A gantry's carriage plate has a large opening for its arm, which weakens it. One of these goes under the plate on each side of the opening to stiffen it.

- Plate: aluminium, 20 mm thick, resting on rails 700 mm apart. Beside the opening a strip 105 mm wide remains.
- Load: an off-centre carton puts 508 N on the front rail, half of it through each strip. The arm's guide is fixed to the plate behind the opening, which runs from 250 to 487 mm behind that rail. Over this length a strip should turn no more than 0.2 mrad, since the carton hangs 2 m below.
- Room: 560 mm between the beams' inner faces. Going down, 246 mm to the beams' underside.
- The fixings are put in from the plate's top.
- It travels with the carriage, so mass counts.
- Four per machine, 240 a year.

The strip alone has 105 x 20³ / 12 = 70,000 mm⁴ and would turn 254 x (487³ - 250³) / (3 x 700 x 69,000 x 70,000) = 2.5 mrad, twelve times too much. Depth is the cheap cure. A rib 20 mm thick and 120 mm deep has 2.88 million mm⁴, 41 times as much, so even by itself it brings the turn to about 0.06 mrad.

It is 540 mm long, which leaves 10 mm to each beam. Bending falls off toward the ends, so over the last 100 mm the depth tapers to 40 mm and saves mass.

Six M8 threads, 100 mm apart, take screws from the plate's top. They are 18 mm deep, and 20 mm of thickness leaves 6 mm of metal on each side.

I laser cut it from 6061-T6 with stock on the upper edge. That edge is milled straight, so the screws don't bend the plate, and then tapped.

The model, in OpenSCAD:

```openscad
/* Deck rib. Bridges the arm's window, so that the plate neither lets the arm swing nor rolls the blocks on their rails.

Drawn upside down: y = 0 is the upper edge, which lies against the plate, and y runs down from it. */

$fn = 96;

RIB_L = 540;
RIB_H = 120;
RIB_END = 40;
RIB_TAPER = 100;
RIB_T = 20;
RIB_SCREW_YS = [-250:100:250];
M8_PITCH = 1.25;
M8_TAP_DRILL = 6.8;
M8_DEPTH = 18;
eps = 0.01;

// An M8 thread with its tap drill, going up along +z from the origin.
module blind_tapped_m8(depth) {
    translate([0, 0, -eps]) {
        cylinder(d = 8, h = depth + eps);
        cylinder(d = M8_TAP_DRILL, h = depth + 3 * M8_PITCH + eps);
    }
}

end = RIB_L / 2;
knee = RIB_L / 2 - RIB_TAPER;

difference() {
    linear_extrude(RIB_T)
        polygon([[-end, 0], [end, 0], [end, RIB_END], [knee, RIB_H], [-knee, RIB_H], [-end, RIB_END]]);

    for (x = RIB_SCREW_YS)
        translate([x, 0, RIB_T / 2])
            rotate([-90, 0, 0])
                blind_tapped_m8(M8_DEPTH);
}
```
